A patrol robot's front shell is lowered from above and screwed only at the top. Its foot must find its place by itself, stay put in use, and lift out again without tools. Design the piece that does this; we build 12 robots a year. Heights are from the top of a 3 mm deck, which has two 12 mm holes, 40 mm apart across the robot. On the centre line, the shell's inner face is 31.9 mm ahead of the holes at deck level and leans back by 3.6°; at 34 mm to either side it has curved back by 1.7 mm. It can be bonded to but not drilled. The shell's weight must not rest here, since its height is set at the top. People may push the shell's foot sideways with 120 N. The place is sheltered but damp.

Lowering the shell is the only movement available, so I use two pegs that drop into the deck's holes. They are part of an angle bonded inside the shell, all in one piece of sintered PA12. Printing gives the leaning bond face and the pegs without a tool.

Each peg is 11.6 mm across, a 0.4 mm clearance in its hole. It tapers to 4 mm over its last 11 mm, so it finds the hole even if the shell comes down several millimetres off. The full diameter continues past the deck's lower face, so the push bears on the whole 3 mm. With clearance in both holes, one peg may touch first and take all 120 N: 120/(11.6 × 3) = 3.4 MPa, which is little for PA12.

The foot sits 1 mm above the deck, which leaves the shell's height to its upper fixings. The angle is 68 mm wide, with a 6 mm foot and a 28 mm upright shaped to the shell.

CAD program (FreeCAD, mm):

```python
"""Apron cleat. Its two pegs drop into the lower deck, with 1 of room under it.

The apron is the lower front of the shell. x points forward, y to the left and z up from the floor: the deck's top is at z = 414, and its holes are at x = 274.
"""

import math
import FreeCAD as App
import Part
from FreeCAD import Vector

WALL = 4  # formed panels
BOND = 0.15  # glue line
# The front of the apron's left half: corner points from the middle outward, in a lower and an upper row
APRON = [
    [Vector(313, 0, 365), Vector(313, 55, 365), Vector(297, 114, 365)],
    [Vector(297, 0, 620), Vector(297, 62, 620), Vector(256, 124, 626)]]
BLENDS = (90, 14)  # blend lengths at the second and third corner points
LOWER_Z = 414
APRON_PEGS = [(274, 20), (274, -20)]
PEG_D = 12
CLEAT_T = 6


def surface(net, depth):
    """The face of a net's front blend, moved inward by depth."""
    share = BLENDS[0] / sum(BLENDS)
    rows = [[a, b, b + (c - b) * share] for a, b, c in net]
    ups = [upper - lower for lower, upper in zip(*rows)]
    edges = []
    for row in rows:
        first, last = row[1] - row[0], row[2] - row[1]
        poles = []
        for point, up, alongs in zip(row, ups, ([first], [first, last], [last])):
            normals = [along.cross(up).normalize() for along in alongs]
            mean = sum(normals, Vector()).normalize()
            poles.append(point - mean * (depth * len(normals) / sum(n.dot(mean) for n in normals)))
        curve = Part.BezierCurve()
        curve.setPoles(poles)
        edges.append(curve.toShape())
    return Part.makeRuledSurface(*edges)


def cleat_section(x, z, y):
    """The side view of a cleat that is fixed at x to a deck at z, before it is shaped to its panel."""
    radius = 6
    u, v = x + 22 - radius, z + CLEAT_T + radius  # centre of the inner corner's arc
    arc_start = Vector(x + 22, y, v)
    arc_middle = Vector(u + radius * math.sqrt(0.5), y, v - radius * math.sqrt(0.5))
    arc_end = Vector(u, y, z + CLEAT_T)
    before = Part.makePolygon([
        arc_end,
        Vector(x - 12, y, z + CLEAT_T),
        Vector(x - 12, y, z),
        Vector(x + 60, y, z),
        Vector(x + 60, y, z + 28),
        Vector(x + 22, y, z + 28),
        arc_start])
    arc = Part.Arc(arc_start, arc_middle, arc_end).toShape()
    return Part.Face(Part.Wire(before.Edges + [arc]))


z = LOWER_Z + 1
screws = APRON_PEGS

x, half = screws[0][0], screws[0][1] + 14
part = cleat_section(x, z, -half).extrude(Vector(0, 2 * half, 0))

# Shape the front to the inside of the apron
left = surface(APRON, WALL + BOND).extrude(Vector(100, 0, 0))
right = left.mirror(Vector(0, 0, 0), Vector(0, 1, 0))
part = part.cut([left, right])

profile = Part.Face(Part.makePolygon([
    Vector(0, 0, -16),
    Vector(PEG_D / 6, 0, -16),
    Vector(PEG_D / 2 - 0.2, 0, -5),
    Vector(PEG_D / 2 - 0.2, 0, 1),
    Vector(0, 0, 1),
    Vector(0, 0, -16)]))
peg = profile.revolve(Vector(0, 0, 0), Vector(0, 0, 1), 360)
part = part.fuse([peg.translated(Vector(x, y, z)) for x, y in screws])

result = part.removeSplitter()
Part.show(result)
```
